People take hold of a gas grill through a slot in each side wall when they roll it. The wall is 1 mm stainless sheet and its cut edge would hurt the hand. Design what protects the fingers.

- The slot is 104 mm long and 36 mm high, with 15 mm corner radii. Its centre is the datum.
- The wall's outer face shows and must stay flat. The space behind it is free for 24 mm.
- A hand pulls with up to 150 N, over a width of about 90 mm.
- The opening may lose no more than 2 mm in either direction.
- It stays outdoors, and is coloured black together with the wall.
- 4,000 a year, two per grill.

At 150 N, a 1 mm edge presses on the fingers with 150 / (90 × 1) = 1.7 N/mm². A round 5 mm wire behind the edge spreads that over up to five times the width.

The wire is 304, like the wall, so the two weld together and take the same black finish. It follows the slot on the wall's inner face, so nothing shows outside. Its centreline lies 2 mm outside the cut edge, which leaves the wire 0.5 mm proud of it inside the slot: a hand laid straight across meets the wire before the sheet. That alone doesn't protect the fingers: the slot's outer corner lies 3.5 mm in front of the wire's crown and only 0.5 mm back from it, and fingers that pull with 150 N give way by more than that, so they still press on a bare cut edge. The wall's designer is therefore asked to have the slot deburred and both corners of its cut edge rounded to 0.3 mm before the wire is welded on. The fingers then find no burr or sharp corner there, and the wire takes its share of the pull. The wire touches the wall 2 mm outside the cut edge, so the rounding takes nothing from its seat. The opening shrinks by only 1 mm each way.

The corners bend to 17 mm on the centreline, over three wire diameters, which a wire bender does without trouble. The ends meet in the middle of the lower side with a 1 mm gap for the weld, away from the upper edge, where the fingers hook.

The part in CadQuery (millimetres):

```python
"""Hand rim. Origin: straight behind the slot's centre, in the plane of the wire's centreline, 2.5 behind the wall's inner face; z is up."""

import cadquery as cq

HAND_SIZE = (104, 36)
HAND_R = 15
HAND_WIRE = 5

RIM_OUT = HAND_WIRE / 2 - 0.5  # the wire stands 0.5 inside the cut edge
RIM_Y, RIM_UP = (size / 2 + RIM_OUT for size in HAND_SIZE)
RIM_R = HAND_R + RIM_OUT

HAND_RIM = (
    cq.Workplane("YZ")
    .moveTo(0.5, -RIM_UP)
    .lineTo(RIM_Y - RIM_R, -RIM_UP)
    .tangentArcPoint((RIM_Y, -RIM_UP + RIM_R), relative=False)
    .lineTo(RIM_Y, RIM_UP - RIM_R)
    .tangentArcPoint((RIM_Y - RIM_R, RIM_UP), relative=False)
    .lineTo(-RIM_Y + RIM_R, RIM_UP)
    .tangentArcPoint((-RIM_Y, RIM_UP - RIM_R), relative=False)
    .lineTo(-RIM_Y, -RIM_UP + RIM_R)
    .tangentArcPoint((-RIM_Y + RIM_R, -RIM_UP), relative=False)
    .lineTo(-0.5, -RIM_UP)
    .wire()
)

result = (
    cq.Workplane("XZ", origin=(0, 0.5, -RIM_UP))
    .circle(HAND_WIRE / 2)
    .sweep(HAND_RIM)
)
```
